The last group of a 25.2 V lithium-ion pack needs a conductor that joins the positive ends of its 23 cells and leads up to 30 A to a protection board. The cells stand in two rows, 12 and 11, at 20 mm pitch, with the second row 17.5 mm behind the first and offset by half a pitch; their caps are 6.6 mm across and stand 1.2 mm proud of the can, whose rim is the negative pole. The cell holder covers that rim with a 1.2 mm plastic lip, open 14 mm across round each cap, and the conductor lies against this lip. The board's edge lies 30.5 mm behind the first row. If one cell shorts inside, the other 22 will feed it, and it must drop out by itself. The conductor must lie flat under the pack, in a sealed case at sea, 100 a year.

Isolating a shorted cell decides the design: each cell gets its own fuse, cut from the plate itself, so no parts are added. A 7 mm pad for each cap hangs in a 13 mm window on a neck 0.5 mm wide and about 12 mm long.

The sheet is 0.3 mm low-carbon steel. It spot-welds easily, and its resistance makes the fuse work: the neck has about 10 milliohms. In normal use 30 / 23 = 1.3 A warms it with 1.3² x 0.01 = 17 mW. It should melt from about 12 A, which has to be tested.

The plate measures 228 x 44 mm and reaches 8.5 mm under the protection board, where it is soldered. The outermost windows run off its ends, so every neck curves round the side nearer the middle, where there is metal to hold it. Laser cutting makes the fine necks without a die, and nickel plating prevents rust.

The model, in CadQuery:

```python
"""Positive plate. Reaches under the protection board."""

import math
import cadquery as cq

GROUPS = 7
CELLS_ACROSS = 12
CELL_PITCH = 20
ROW_PITCH = 17.5
FIRST_ROW = -122
CELLS = [((k - (CELLS_ACROSS - 1 - row % 2) / 2) * CELL_PITCH, FIRST_ROW + row * ROW_PITCH, row // 2)
         for row in range(2 * GROUPS) for k in range(CELLS_ACROSS - row % 2)]
BUS_T = 0.3
BUS_W = 228
FUSE_WINDOW, FUSE_PAD, FUSE_NECK, FUSE_ARC = 13, 7, 0.5, 110  # the neck runs that many degrees round its pad, and is 12 long
length = 34

radius = (FUSE_WINDOW + FUSE_PAD) / 4
half = FUSE_NECK / 2
outer, inner = radius + half, radius - half


def at_pad(along, across):
    """A point by the neck's pad end: along its radius, and across it."""
    a = math.radians(90 - FUSE_ARC)
    return (along * math.cos(a) - across * math.sin(a), along * math.sin(a) + across * math.cos(a))


neck = (
    cq.Workplane("XY")
    .moveTo(*at_pad(radius / 2, -half))
    .lineTo(*at_pad(radius, -half))
    .tangentArcPoint(at_pad(outer, 0), relative=False)
    .tangentArcPoint((half, math.sqrt(outer**2 - half**2)), relative=False)
    .lineTo(half, radius * 1.5)
    .lineTo(-half, radius * 1.5)
    .lineTo(-half, radius)
    .tangentArcPoint((0, inner), relative=False)
    .tangentArcPoint(at_pad(math.sqrt(inner**2 - half**2), half), relative=False)
    .lineTo(*at_pad(radius / 2, half))
    .close()
    .extrude(BUS_T)
)
window = (
    cq.Workplane("XY")
    .circle(FUSE_WINDOW / 2)
    .circle(FUSE_PAD / 2)
    .extrude(BUS_T)
    .cut(neck)
)
plate = (
    cq.Workplane("XY")
    .center(0, length / 2)
    .rect(BUS_W, length + 10)
    .extrude(BUS_T)
    .edges("|Z")
    .fillet(3)
)
for to_port, shape in ((False, window), (True, window.mirror("YZ"))):  # each neck turns toward the middle
    for x, y, group in CELLS:
        if group == 0 and (x > 0) == to_port:
            plate = plate.cut(shape.translate((x, y - FIRST_ROW, 0)))

result = plate
```
